At the lower end of an upright 16 mm ball screw, this part steadies the shaft and takes the push if the axis overruns downward. From the screw's axis, the flat mounting plate lies 47 mm behind, and the back of a moving ram passes 36 mm in front. Heights count down from the plane where a ring buffer, 28 mm outside and 18 mm inside, is to sit. The plate has two M5 tapped holes, 22 mm to each side and 8 mm down. The shaft carries a ball bearing of 10 × 26 × 8 mm between 5 and 13 mm down, with a circlip below it; the bearing must be free to slide as the screw warms. The ram can press on the buffer with 130 N. We build 60 a year.

The push on the buffer decides how it is fastened. 130 N at 47 mm from the plate is 6.1 N m. Tipping about its lower edge, 8 mm from the screws, the block pulls on the two M5 screws with about 380 N each, far below their preload.

It is a plain block of 6061, 60 mm wide, 67 mm deep and 16 mm high, milled and anodised. It reaches 20 mm in front of the axis: 7 mm of wall in front of the bearing, and 16 mm left to the ram.

The bearing's bore, 26 mm with a small lead-in, is open from below and 12 mm deep. Its 4 mm floor carries the buffer and stays 1 mm clear of the bearing, so the bearing can slide. An 18 mm hole passes the screw.

The M5 screws run through the block from the front. Counterbores 17 mm deep leave 50 mm under their heads, so 60 mm screws reach the plate.

CAD program (CadQuery, mm):

```python
"""Z end block, drawn upside down: z = 0 is the plane where the buffer sits, +z points down in the machine and +y to the mounting plate."""

import cadquery as cq

PADS = {80: (30, 5.5), 50: (16, 5.5), 30: (14, 5)}
PAD_BACK = 5
WALL = 20
STAND_OFF = PADS[50][0] + PAD_BACK
PLATE_FRONT = -STAND_OFF - WALL
Z_SCREW_Y = -88
END_WALL = 4
Z = dict(d=16, floating=(6000, 10, 26, 8))
METRIC = {5: (0.8, 5.5, 8.5, 4, 9.5)}

end_t = END_WALL + Z["floating"][3] + 4
end_block = (30, -20, PLATE_FRONT - Z_SCREW_Y)  # half width, y from, y to
half_width, y_from, y_to = end_block

support = (
    cq.Workplane("XY")
    .box(2 * half_width, y_to - y_from, end_t, centered=(True, False, False))
    .translate((0, y_from, 0))
)

# A bore with its lead-in.
support = (
    support.faces(">Z")
    .workplane(origin=(0, 0, 0))
    .cboreHole(Z["d"] + 2, Z["floating"][2], end_t - END_WALL)
    .faces(">Z")
    .edges("%CIRCLE")
    .chamfer(0.5)
)

end_screws = [(-22, 0), (22, 0)]
support = (
    support.faces("<Y")
    .workplane(origin=(0, 0, end_t / 2))
    .pushPoints(end_screws)
    .cboreHole(METRIC[5][1], METRIC[5][4], 17)
)

result = support
```
